Inside a robot's elbow, two harnesses and an air line meet and must come apart for service. Design the plate that holds their couplings, one per arm, 300 a year.

The datum is the midpoint between two pillars with M4 threads at (±24.5, 0), x across and y up. A cable bundle 16 mm thick passes through the plate's plane, centred at (−22, 11.7). A motor lies below y = −11. The plate goes in through an opening that reaches 30.5 mm to each side.

It holds five snap-in couplers, all 7 mm wide: two are 10 mm tall, two 9 and one 8. They grip a sheet 2.28 mm thick and have a collar 1 mm larger at top and bottom. An M5 air fitting, 8 mm across flats, is screwed in beside them. The bundles are tied elsewhere, so the only load is the push of the plugs.

The couplers' grip fixes the sheet at 2.28 mm. I use steel, because the M5 fitting gets fewer than three turns of thread in that thickness, and DC01 holds them better than soft aluminium. Zinc plating is enough in a closed housing.

The couplings stand in two rows, three in each, with the air fitting in the middle of the upper row. That keeps the plate 57 mm wide, so it passes the opening, and its lower edge at y = −9.5 stays above the motor. Each window is 0.2 mm larger than its coupler, and the three heights keep a coupler out of a smaller window.

A round bay of 8.05 mm radius in the upper left edge lets the bundle past, so the plate can be fitted without threading anything through it. The gap is only 0.05 mm, so the bundle will touch the steel, and the square edges that a laser leaves would chafe the cables. The whole outline is therefore rounded to 0.5 mm on both faces before plating. The windows stay square, so that the couplers grip. The laser cuts all but the rounding, which is done with a corner-rounding cutter, and the air fitting's thread, which is tapped in a jig.

CAD program (CadQuery, mm):

```python
"""Relay plate. x is across and y up; the origin lies 21.5 mm above the midpoint between the pillars."""

import math
import cadquery as cq


def polar(r, angle, about=(0, 0)):
    return about[0] + r * math.cos(math.radians(angle)), about[1] + r * math.sin(math.radians(angle))


CLEAR = {2.5: 2.9, 3: 3.4, 4: 4.5, 5: 5.5, 6: 6.6, 8: 9.0}
BUNDLE_R = 7.5
SLEEVING = 0.5
PILLARS = [(-24.5, -21.5), (24.5, -21.5)]
PILLAR_ACROSS = 8
RELAY_SHEET = 2.28
RELAY_EAR = 3.9
RELAY_EDGE = 0.5  # the radius on the outline's edges, since the bundle touches them in the bay
RELAY_KINDS = {"Power": 8, "Encoder": 7, "User": 6}  # the height of each kind's plug, which keeps it out of a smaller kind's coupler
RELAY_DEEP = 5
RELAY_WALL = 1
RELAYS = {("J5", "Power"): (22, -10), ("J5", "Encoder"): (14, -23), ("J6", "Power"): (4, -23), ("J6", "Encoder"): (2, -10), ("user", "User"): (-6, -23)}
RELAY_AIR = (12, -10)
RELAY_AIR_TAP = 5  # drawn at the major diameter
MAIN_LASHING_R = BUNDLE_R + SLEEVING
MAIN_AT = polar(PILLAR_ACROSS / 2 + MAIN_LASHING_R, 78, PILLARS[0])


def arcs(circles):
    """For each circle: its centre and radius, and the angles at which the outline meets and leaves it."""
    leave = [math.degrees(math.atan2(b[1] - a[1], b[0] - a[0]) - math.acos((a[2] - b[2]) / math.dist(a[:2], b[:2])))
             for a, b in zip(circles, circles[1:] + circles[:1])]
    return [(c[:2], c[2], a, a + ((b - a) % 360 if c[2] >= 0 else -((a - b) % 360))) for c, a, b in zip(circles, leave[-1:] + leave, leave)]


def outline(circles):
    corners = arcs(circles)
    centre, r, a, _ = corners[0]
    sketch = cq.Workplane("XY").moveTo(*polar(r, a, centre))
    for (centre, r, a, b), (next_centre, next_r, c, _) in zip(corners, corners[1:] + corners[:1]):
        sketch = sketch.threePointArc(polar(r, (a + b) / 2, centre), polar(r, b, centre))
        sketch = sketch.lineTo(*polar(next_r, c, next_centre))
    return sketch.close()


RELAY_OUTLINE = [(25, -6, 3.5), (-3, -6, 3.5), (*MAIN_AT, -MAIN_LASHING_R - 0.05), (*PILLARS[0], RELAY_EAR), (-11, -27, 4), (19, -27, 4), (*PILLARS[1], 4)]


def make_relay_plate():
    # Only the outline is rounded: the couplers grip the windows' square edges.
    plate = outline(RELAY_OUTLINE).extrude(RELAY_SHEET).faces("|Z").edges().fillet(RELAY_EDGE)
    for (_, kind), at in RELAYS.items():
        window = (
            cq.Workplane("XY")
            .center(*at)
            .rect(RELAY_DEEP + 2 * RELAY_WALL + 0.2, RELAY_KINDS[kind] + 2 * RELAY_WALL + 0.2)
            .extrude(RELAY_SHEET)
        )
        plate = plate.cut(window)
    pillar_holes = cq.Workplane("XY").pushPoints(PILLARS).circle(CLEAR[4] / 2).extrude(RELAY_SHEET)
    air_tap = cq.Workplane("XY").center(*RELAY_AIR).circle(RELAY_AIR_TAP / 2).extrude(RELAY_SHEET)
    return plate.cut(pillar_holes).cut(air_tap)


result = make_relay_plate()
```
